- Holds an encoder's glass code disc and a small ring magnet on the end of a motor shaft, up to 6,000 rpm.
- Datum: the rear bearing's inner ring, z = 0, z pointing outward. The part must also clamp that ring; the outer ring's shield begins at 10.8 mm diameter.
- Shaft end: 4.99 mm, from z = -0.3, where the bearing's 6 mm seat ends in a shoulder, up to z = 5, with an M2.5 thread 6.5 deep. Screw: M2.5 x 8, head 4.5 mm across and 2.5 high.
- Code disc: 21 x 10 x 1 mm, underside at z = 9.85 within 0.02 mm. It is centred optically on the turning shaft and then bonded.
- Magnet: 8 x 5 x 1.5 mm, bonded on the axis.
- A fixed plate with a 9.6 mm hole surrounds the shaft from z = 0.3 to 4, and a post on it, 5 mm from the axis, reaches z = 7.8; a circuit board begins at z = 13.5.
- A lamp in that post, 8.5 mm from the axis, reaches z = 8.7 and shines up through the disc's code track. Above it a detector and its grating hang from the board down to z = 11.2, and come within 6.5 mm of the axis.
- 4,000 a year.

One screw does two jobs here: it holds the disc and clamps the bearing. For that, the hub must bear on the inner ring and not on the shaft. The 5 mm bore is therefore 6 mm deep and the shaft enters only 5, which leaves 1 mm under a web 1.5 mm thick.

Turned 6061 suits a light, round piece. Bore and clamping face come from one chucking, so they are square to each other; the disc's seat is then turned against that face.

The body is 8.6 mm across, clear of both the shield and the 9.6 mm hole. A 12 mm flange carries the glass at 9.85 mm. Its centring spigot is 9.7 mm in a 10 mm hole, so the disc can be nudged 0.15 mm any way before it is bonded.

The screw's head ends flush with the floor of an 8.1 mm pocket, and the magnet lies on that floor. The hub ends at 11.5 mm, 2 mm short of the board.

The part in CadQuery (millimetres):

```python
"""Disc hub; its z = 0 is the face on the bearing's inner ring. Constants that end in _Z count from the motor's front flange face, where that ring ends at 99."""

import cadquery as cq

FLANGE_T = 5
FRAME_L = 39.5
CENTRE_T = 8.5
HOUSING_L = 44
REAR_T = 4
FRAME_Z = FLANGE_T
CENTRE_Z = FRAME_Z + FRAME_L
HOUSING_Z = CENTRE_Z + CENTRE_T
REAR_Z = HOUSING_Z + HOUSING_L
GASKET_Z = REAR_Z + REAR_T
GLUE_PLAY = 0.1
M25_HOLE = 2.8
HUB_BREAK = 0.3
REAR_BEARING = (6, 19, 6)  # 626, sealed against dust from the motor's brake; both its rings are clamped, so it locates the shaft next to the code disc
REAR_BEARING_Z = 93
REAR_BEARING_END_Z = REAR_BEARING_Z + REAR_BEARING[2]
REAR_RECESS = 0.5
BASE_Z = GASKET_Z - REAR_RECESS
POST_H = 12
ENCODER_BOARD_Z = BASE_Z + POST_H
DETECTOR = (3.9, 4.9, 1.6)
GRATING = (3.6, 4.6, 0.7)
ENCODER_GAP = 0.35  # between disc and grating; the sizes that set it, and the bearing's own play, take 0.26 at most
DISC_BORE = 10
DISC_T = 1
DISC_PLAY = 0.3  # room to centre the track on the turning shaft before the disc is bonded
DISC_Z = ENCODER_BOARD_Z - DETECTOR[2] - GRATING[2] - ENCODER_GAP - DISC_T
DISC_HUB_Z = REAR_BEARING_END_Z  # its screw draws it against the bearing's inner ring
DISC_HUB_D = 8.6
DISC_HUB_BORE = 5
DISC_HUB_L = 11.5
DISC_HUB_WEB = (6, 7.5)  # from, to
DISC_FLANGE = (12, 1.2)  # diameter, thickness
COUNT_MAGNET = (5, 8, 1.5)  # inside, outside, thickness


def profile(*points):
    """Half the section of a round piece, as (radius, z)."""
    return cq.Workplane("XZ").polyline(points).close()


c, bore, body, flange, seat = HUB_BREAK, DISC_HUB_BORE / 2, DISC_HUB_D / 2, DISC_FLANGE[0] / 2, (DISC_BORE - DISC_PLAY) / 2
shoulder, (web_from, web_to) = DISC_Z - DISC_HUB_Z, DISC_HUB_WEB
head, pocket, floor = COUNT_MAGNET[0] / 2, (COUNT_MAGNET[1] + GLUE_PLAY) / 2, DISC_HUB_L - COUNT_MAGNET[2]
hub = profile(
    (bore, c), (bore + c, 0), (body - c, 0), (body, c), (body, shoulder - DISC_FLANGE[1]), (flange, shoulder - DISC_FLANGE[1]), (flange, shoulder), (seat, shoulder),
    (seat, DISC_HUB_L - c), (seat - c, DISC_HUB_L), (pocket, DISC_HUB_L), (pocket, floor), (head, floor), (head, web_to), (M25_HOLE / 2, web_to),
    (M25_HOLE / 2, web_from), (bore, web_from),
).revolve(360, (0, 0, 0), (0, 1, 0))

result = hub
```
